Four strokes of a handle charge a breaker's closing springs through a pawl and this wheel. The wheel sits on the camshaft's 22 mm hexagon, with 8 mm of length for it. A separate backstop holds the shaft between strokes.

The pawl is 8 mm wide and swings 51° about the shaft at each stroke. It should advance the wheel by 45°, in steps of 15°. Its nose reaches in to 30.8 mm from the axis while its belly rests on the next tooth at 34 mm. The torque peaks at 23 N m.

Charged, the shaft rests against a prop, and further strokes must not force it. In that position the nose swings from 98 to 47°, measured from a corner of the hexagon and against the drive. The last useful push must end 2° before the shaft gets there; the springs do the rest. We build 1,000 breakers a year, with one wheel in each.

Steps of 15° mean a pitch of 24 teeth. Three steps make 45°, and the pawl's 51° leaves 6° for picking up the next tooth.

Only 21 teeth are cut. The last face stands at 45°, 2° beyond the end of the pawl's swing when the springs are charged. Behind it the rim stays at full radius from 59 to 105°, so the pawl slides on a plain land and the handle can't load the prop.

The faces are radial. Their corners lie at 28 mm, but the 1.3 mm radius there takes up the first 2.3 mm, so they are flat from 30.3 to 34 mm. The nose overlaps them by 3.2 mm and stays 0.5 mm clear of that radius. The force is 23 / 0.0324 = 710 N, which gives 710 / (3.2 x 7.8) = 28 MPa on a face. That is low, but the pawl scrapes over the teeth at every return, so the wheel is case-hardened 16MnCr5.

The blank is laser-cut and its teeth milled, held by two screws through 6.6 mm holes. After hardening it is ground flat to 7.8 mm.

The model, in build123d:

```python
"""Ratchet wheel. Three teeth are left uncut: once the springs are charged the pawl idles on that land, and the handle can't force the prop."""

import math
from build123d import *

RUN = 0.08
CAM_HEX = 22
HEX_CORNER = 0.6
RATCHET_SCREWS = ((0, 19.5), (0, -19.5))
TEETH = 24
RATCHET_R = (28, 34)
RATCHET_T = 8
BLANK_TEETH = 3
LAST_TOOTH = 53
DRIVE_PAWL = 140
PAWL_LEAD = 42


def polar(centre, radius, angle):
    return centre[0] + radius * math.cos(math.radians(angle)), centre[1] + radius * math.sin(math.radians(angle))


O = (0, 0)
CUT = Mode.SUBTRACT


def outline(*corners):
    """A face through corners (u, v) or (u, v, radius)."""
    points, runs, edges = [Vector(c[0], c[1]) for c in corners], [], []
    for k, (corner, at) in enumerate(zip(corners, points)):
        if len(corner) > 2 and corner[2]:
            back, on = (points[k - 1] - at).normalized(), (points[(k + 1) % len(points)] - at).normalized()
            half = math.radians(back.get_angle(on)) / 2
            reach, crown = corner[2] / math.tan(half), corner[2] / math.sin(half) - corner[2]
            runs.append((at + back * reach, at + (back + on).normalized() * crown, at + on * reach))
        else:
            runs.append((at,))
    if sum(a.cross(b).Z for a, b in zip(points, points[1:] + points[:1])) < 0:
        runs = [run[::-1] for run in runs[::-1]]
    for run, following in zip(runs, runs[1:] + runs[:1]):
        if len(run) == 3:
            edges.append(Edge.make_three_point_arc(*run))
        if (following[0] - run[-1]).length > 1e-6:
            edges.append(Edge.make_line(run[-1], following[0]))
    return Face(Wire(edges))


def disc(d, centre=O):
    return Face(Wire.make_circle(d / 2, Plane(origin=centre)))


def discs(d, centres):
    return [disc(d, centre) for centre in centres]


def flats(across, sides, angle=0, radius=0):
    return outline(*((*polar(O, across / 2 / math.cos(math.pi / sides), angle + 360 * k / sides), radius) for k in range(sides)))


def band(inner, outer, start, end):
    """Part of a ring about the origin."""
    out, back = [polar(O, outer, a) for a in (start, (start + end) / 2, end)], [polar(O, inner, a) for a in (end, (start + end) / 2, start)]
    return Face(Wire([Edge.make_three_point_arc(*out), Edge.make_line(out[2], back[0]), Edge.make_three_point_arc(*back), Edge.make_line(back[2], out[0])]))


def along_x(x0, x1, *sketches, mode=Mode.ADD, draft=0):
    """Extrudes sketches in (y, z) from x0 to x1."""
    return extrude([Plane.YZ.offset(x0) * s for s in sketches], x1 - x0, taper=draft, mode=mode)


def cam_hexagon(radius=0):
    return flats(CAM_HEX + RUN, 6, radius=radius)


ground = 0.1

(root, tip), pitch = RATCHET_R, 360 / TEETH
teeth = [DRIVE_PAWL - PAWL_LEAD - LAST_TOOTH + pitch * k for k in range(BLANK_TEETH + 1, TEETH + 1)]
land = teeth[-1] + pitch - 1 - 360, teeth[0]
corners = [p for a in teeth for p in (polar(O, tip, a - 1), polar(O, tip, a), (*polar(O, root, a), 1.3))]
with BuildPart() as part:
    along_x(ground, RATCHET_T - ground, outline(polar(O, tip, land[0]), *corners[1:]), band(root, tip, *land))
    along_x(0, RATCHET_T, cam_hexagon(HEX_CORNER), *discs(6.6, RATCHET_SCREWS), mode=CUT)

result = part.part
```
